- Fills the 10 mm gap between the back of a robot's lift carriage plate and the two rail blocks that run on one upright rail.
- The blocks' centres are 133 mm apart along the rail. Each has a steel body 70 long and 60 wide, with four M8 threads on a 40 mm square, 10 deep.
- Plastic end caps stretch each block to 97 mm. They lie 2 mm below the body's face and carry grease ports in their sides.
- The carriage plate is 27 thick, and its M8 screws pass straight through to the blocks.
- Each block brings up to about 5 kN of push or pull and 5 kN sideways.
- Both blocks must sit in one plane, or they bind on the rail.
- 400 a year.

One strip serves both blocks. Two separate pads would each bring their own thickness error, and the blocks would no longer share a plane. It is S235 flat bar, faced parallel on both sides to 10 mm, then drilled.

It is 203 mm long: 133 between centres plus one 70 mm body, so it supports both bodies to their ends. At 60 mm it is as wide as they are. The plastic caps lie 2 mm lower and stay unloaded, and their ports remain open at the sides.

Eight plain 9 mm holes let the M8 screws through. The strip needs no threads or dowels: the screws clamp it, and friction carries the 5 kN sideways load.

The part in FreeCAD (millimetres):

```python
"""Block riser, drawn lying flat: x runs up the rail, the carriage plate seats on z = 0 and the blocks on z = -10."""

import FreeCAD as App
import Part
from FreeCAD import Vector

BLOCK, BLOCK_HOLES = (97.4, 60), 40
LIFT_BLOCKS = (-8, 125)
RISER_L, RISER_T = 203, 10  # length along the rail, and thickness, which fills the gap behind the carriage plate

CLEARANCE = {3: 3.4, 4: 4.5, 5: 5.5, 6: 6.6, 8: 9, 10: 11, 12: 13.5, 16: 17.5}


def block_spots(blocks):
    """Along and across the rail."""
    half = BLOCK_HOLES / 2
    return [(b + x, y) for b in blocks for x in (-half, half) for y in (-half, half)]


middle = sum(LIFT_BLOCKS) / 2
RISER_HOLES = [
    Part.makeCylinder(CLEARANCE[8] / 2, RISER_T + 1, Vector(x - middle, y, -RISER_T - 0.5))
    for x, y in block_spots(LIFT_BLOCKS)
]

riser = Part.makeBox(RISER_L, BLOCK[1], RISER_T, Vector(-RISER_L / 2, -BLOCK[1] / 2, -RISER_T))
riser = riser.cut(Part.makeCompound(RISER_HOLES))

result = riser
Part.show(result)
```
